- Job: fixes a glass mirror in a steel cup and cushions it.
- Datum: the cup's inner floor, at its centre.
- Cup: stainless; the floor is flat over 49.5 mm, then curves up at a 1 mm radius to a rim 3 mm above the datum.
- Glass: 50.8 mm across, 2 mm thick, 10 g, with a coated back. Its face must end at least 0.3 mm below the rim, and its edge must not touch the curve.
- Glass and steel expand differently.
- Load: the glass's own weight in any position, and a 10 N finger push.
- Oil may creep in at the edge.
- One a mirror, 200,000 a year.

Double-sided acrylic foam tape does both jobs in one piece. It sticks on both faces without curing, gives under a push, and shears a little as glass and steel expand differently. An oil-resistant grade suits the surroundings.

The tape is 0.5 mm thick. With 2 mm of glass that leaves the rim 0.5 mm proud, and it lifts the glass's edge clear of the curved corner.

A plain disc, 48 mm across, is cut on a steel-rule die. It stays 0.75 mm inside the flat floor all round, so it needn't be placed exactly. Its 1,810 mm² carries only 0.1 N of glass, about 0.05 kPa, so the bond has ample area.

The model, in CadQuery:

```python
"""Pad."""

import cadquery as cq

PAD_D, PAD_T = 48, 0.5  # oil-resistant acrylic foam tape

pad = cq.Workplane("XY").circle(PAD_D / 2).extrude(PAD_T)

result = pad
```
